The stator of a 170 W servo motor is built up from this sheet to a stack about 30 mm long; we build 400 motors a year. Take everything from the motor's axis. Outside is an aluminium housing with a 48 mm H7 bore, which must still grip the stack at 100 °C. Inside runs an eight-pole magnet rotor, 26 mm in diameter, at up to 3,000 rpm. Twelve coils are wound in place by needle, one round each tooth, with 128 turns of 0.28 mm wire; each slot also needs an insulating liner. The stack must pass 0.54 Nm all the time and 2.7 Nm for a second. A fixture has to line the sheets up for bonding.

Eight poles at 3,000 rpm reverse the field at 200 Hz, so I use thin M270-35A sheet, 0.35 mm, with 86 to a stack of 30.1 mm. At 34,400 a year a progressive die pays.

The bore is 27 mm, for a 0.5 mm running gap. The outside is 48.08 mm. Aluminium outgrows steel by about 0.04 mm at 100 °C, and half of the 0.08 mm interference remains in a bore of exactly 48 mm. At the top of H7 the bore is 0.025 mm larger, and only about 0.01 mm remains. In a housing wall of 5 mm that presses with about 1.5 MPa on 4,500 mm², which at a friction of 0.1 and a radius of 24 mm holds 16 Nm, so the stack still grips. There is nothing to spare for a small sheet: the die must hold the outside to 48.08 mm +0.02/0.

The teeth are parallel and 3.6 mm wide. With a mean of 0.8 T across the gap, a 7.07 mm tooth pitch gives 1.6 T in the tooth; at peak torque it saturates. The slots run from 14.5 to 21.7 mm from the axis, about 43 mm² each. Two coil sides put 16 mm² of copper there, which leaves room for liner and needle. The mouth is 2 mm wide for the needle. Four half-round notches for the fixture sit behind teeth, not behind slots, where the yoke is thinnest.

The model, in FreeCAD:

```python
"""Stator lamination."""

import FreeCAD as App
import Part
from FreeCAD import Vector
from math import cos, radians, tan

SHEET = 0.35
TEETH = 12
STATOR_D, STATOR_BORE = 48, 27
SHRINK_FIT = 0.08  # on the diameter, over the 48 mm of the H7 bore; at 100 C 0.01 to 0.04 of it is left
TOOTH_W, SLOT_MOUTH, SLOT_TOP, SLOT_BOTTOM, SLOT_R = 3.6, 2, 14.5, 21.7, 0.5
HALF_PITCH = 180 / TEETH
STACK_NOTCH_D, STACK_NOTCHES = 1.6, 4  # for the stacking fixture

ORIGIN, Z = Vector(0, 0, 0), Vector(0, 0, 1)


def slot_corners(inset=0):
    """The corners of a stator slot that lies along X, from one side of its mouth round to the other."""
    top, bottom = SLOT_TOP + inset, SLOT_BOTTOM - inset
    flank = [(v, v * tan(radians(HALF_PITCH)) - (TOOTH_W / 2 + inset) / cos(radians(HALF_PITCH))) for v in (top, bottom)]
    side = [(top, SLOT_MOUTH / 2), *flank]
    return [(v, -w) for v, w in side] + side[::-1]


def slotted_ring(outside, bore):
    corners, inner = slot_corners(), STATOR_BORE / 2 - 1
    outline = [*corners, (inner, SLOT_MOUTH / 2), (inner, -SLOT_MOUTH / 2), corners[0]]
    profile = Part.makePolygon([Vector(x, y, 0) for x, y in outline])
    slot = Part.Face(profile).extrude(Vector(0, 0, SHEET))
    # the four upright edges beyond the mouth
    slot = slot.makeFillet(SLOT_R, [
        e for e in slot.Edges
        if e.BoundBox.ZLength > SHEET / 2 and abs(e.CenterOfMass.y) > SLOT_MOUTH / 2 + 0.1
    ])

    ring = Part.makeCylinder(outside / 2, SHEET)
    # turned so that the seam of the bore falls in a slot
    ring = ring.cut(Part.makeCylinder(bore / 2, SHEET).rotated(ORIGIN, Z, HALF_PITCH))
    return ring.cut([slot.rotated(ORIGIN, Z, HALF_PITCH + i * 360 / TEETH) for i in range(TEETH)])


lamination = slotted_ring(STATOR_D + SHRINK_FIT, STATOR_BORE)
notch = Part.makeCylinder(STACK_NOTCH_D / 2, SHEET, Vector(STATOR_D / 2, 0, 0))
lamination = lamination.cut([notch.rotated(ORIGIN, Z, i * 360 / STACK_NOTCHES) for i in range(STACK_NOTCHES)])

result = lamination
Part.show(result)
```
